One part must carry a gripper's servo, its four fixed pivots and a camera. Datum: wrist axis and mid-plane; x right, y ahead, z up.

- Wrist yoke: flat face at y 24, clearance holes for four M3 screws on a 14 mm circle, at 45°. The screws come from the yoke's side.
- Pivots, vertical, on 5 mm sleeves: (±11, 67.5) pressed in, (±33, 45.5) running.
- Servo: stands on the part at z −9.5, output downwards at (−11, 45.5). Its disc is 19.2 mm across, and a raised label 14 mm wide runs 33 mm to the right. Its 2 mm tapping screws are 8.3 and 29 mm right of the output, ±10.25 mm in y.
- Camera: four M2 screws at 16 × 14 mm, centred at z 20, near y 76, facing ahead.
- The fingers swing at the same level. Stay within 42 mm of (0, 45).

The hand lifts 0.5 kg at y 132.

Everything here hangs on one level with a face standing up at each end, so I fold a single sheet: heel, flat and camera tab.

It is 1.52 mm 304. Steel is nearly three times as stiff as aluminium, which keeps the pivots upright in a thin sheet, and its bores wear less. The weakest section is across the servo's window, where about 23 mm of width remains. There 4.9 N × 86 mm gives about 50 MPa, a quarter of the proof stress.

The heel holds four hardened clinch nuts, because the sheet is too thin to tap. The lower two holes end only 0.9 mm from the bend, which would pull them oval, so all four are drilled to 4.2 mm after folding. The pivot bores are reamed after folding, in the same jig that drills for the servo, so gears and links keep their distances.

The window clears both disc and label. The outline runs from the heel out to 5.5 mm round the outer pivots, and stays within 38.5 mm of the centre of the fingers' sweep. The camera's holes are upright slots, so its height can be set.

The part in build123d (millimetres):

```python
"""Palm plate."""

import math
from build123d import *

SHEET = 1.52
BEND_R = SHEET
CLEAR_M2 = 2.2
CLOSE_M2 = 2.1
SERVO_FRONT_HOLES = [(x, y) for x in (8.3, 29) for y in (10.25, -10.25)]
LABEL_TO = 33
LABEL_W = 14
DISC_CIRCLE = 7
DISC_HOLE_D = 20.4
CLINCH_D = 4.2
YOKE_L = 24
YOKE_HOLES = [(sx * DISC_CIRCLE / math.sqrt(2), sz * DISC_CIRCLE / math.sqrt(2)) for sx in (1, -1) for sz in (1, -1)]
PALM_TOP = -9.5
PALM_Z = PALM_TOP - SHEET
PALM_HEEL_W, PALM_HEEL_TOP, PALM_TAB_W, PALM_TAB_Y, PALM_TAB_TOP = 38, 11, 24, 76, 35
PALM_SPARE = [(13.3, 30.5), (-13.3, 30.5), (0, 62), (0, 68)]
MODULE = 1
TEETH = 22
MESH = MODULE * TEETH
CRANK_X, CRANK_Y = MESH / 2, 67.5
GUIDE_X, GUIDE_Y = CRANK_X + MESH, CRANK_Y - MESH
LINK_W = 11
THRUST_BORE = 5


def polar(radius, angle, centre=(0, 0)):
    return (centre[0] + radius * math.cos(math.radians(angle)), centre[1] + radius * math.sin(math.radians(angle)))


def touch(point, centre, radius, way):
    """Where a line from the point touches the circle; way 1 or -1 picks the side."""
    dx, dy = point[0] - centre[0], point[1] - centre[1]
    return polar(radius, math.degrees(math.atan2(dy, dx) + way * math.acos(radius / math.hypot(dx, dy))), centre)


PALM_SERVO_HOLES = [(x - CRANK_X, GUIDE_Y + y) for x, y in SERVO_FRONT_HOLES]


def rounded(corners):
    """A polygon whose corners (x, y, radius) are rounded."""
    with BuildSketch() as s:
        Polygon(*[c[:2] for c in corners], align=None)
        for x, y, *radius in corners:
            if radius:
                fillet(s.vertices().sort_by_distance((x, y, 0))[0], radius[0])
    return s.sketch


def both_sides(half):
    """The right half of an outline, continued by its mirror image."""
    return half + [(-c[0], *c[1:]) for c in reversed(half)]


def circles(points, diameter):
    with BuildSketch() as s:
        with Locations(*points):
            Circle(diameter / 2)
    return s.sketch


def servo_window(diameter=DISC_HOLE_D):
    """Room for the servo's disc and its raised label."""
    with BuildSketch() as s:
        Circle(diameter / 2)
        with Locations((LABEL_TO / 2 + 0.5, 0)):
            RectangleRounded(LABEL_TO + 1, LABEL_W + 0.8, 2)
    return s.sketch


def fold(origin, along, outward, length, thickness, radius, angle=90):
    """A bend that starts at origin, the middle of its inner edge, and curls toward outward x along."""
    plane = Plane(origin, x_dir=along, z_dir=outward)
    with BuildPart() as p:
        with BuildSketch(plane):
            Rectangle(length, thickness, align=(Align.CENTER, Align.MAX))
        revolve(axis=Axis(plane.origin + plane.y_dir * radius, -plane.x_dir), revolution_arc=angle)
    return p.part


heel, toe, rise = YOKE_L + SHEET + BEND_R, PALM_TAB_Y - SHEET - BEND_R, PALM_TOP + BEND_R
rear, front, boss = (PALM_HEEL_W / 2 + 2, heel), (PALM_TAB_W / 2 + 2, toe), (GUIDE_X, GUIDE_Y)
with BuildPart() as p:
    with BuildSketch(Plane.XY.offset(PALM_Z)):
        add(rounded(both_sides([rear, touch(rear, boss, LINK_W / 2, 1), touch(front, boss, LINK_W / 2, -1), front])))
        add(circles(both_sides([boss]), LINK_W))
        with Locations((-CRANK_X, GUIDE_Y)):
            add(servo_window(), mode=Mode.SUBTRACT)
        add(circles(both_sides([boss, (CRANK_X, CRANK_Y)]), THRUST_BORE), mode=Mode.SUBTRACT)
        add(circles(PALM_SERVO_HOLES, CLOSE_M2), mode=Mode.SUBTRACT)
        add(circles(PALM_SPARE, CLEAR_M2), mode=Mode.SUBTRACT)
    extrude(amount=SHEET)
    add(fold((0, heel, PALM_TOP), (1, 0, 0), (0, -1, 0), PALM_HEEL_W, SHEET, BEND_R))
    with BuildSketch(Plane.XZ.offset(-YOKE_L - SHEET)):
        add(rounded(both_sides([(PALM_HEEL_W / 2, rise), (PALM_HEEL_W / 2, -3), (9, PALM_HEEL_TOP, 3)])))
        add(circles(YOKE_HOLES, CLINCH_D), mode=Mode.SUBTRACT)
    extrude(amount=SHEET)
    add(fold((0, toe, PALM_TOP), (-1, 0, 0), (0, 1, 0), PALM_TAB_W, SHEET, BEND_R))
    with BuildSketch(Plane.XZ.offset(-PALM_TAB_Y)):  # camera tab
        add(rounded(both_sides([(PALM_TAB_W / 2, rise), (PALM_TAB_W / 2, PALM_TAB_TOP, 2.5)])))
        with Locations((0, 20)):
            RectangleRounded(8, 22, 2, mode=Mode.SUBTRACT)
            with GridLocations(16, 14, 2, 2):
                SlotOverall(8, CLEAR_M2, rotation=90, mode=Mode.SUBTRACT)
    extrude(amount=SHEET)

result = p.part
```
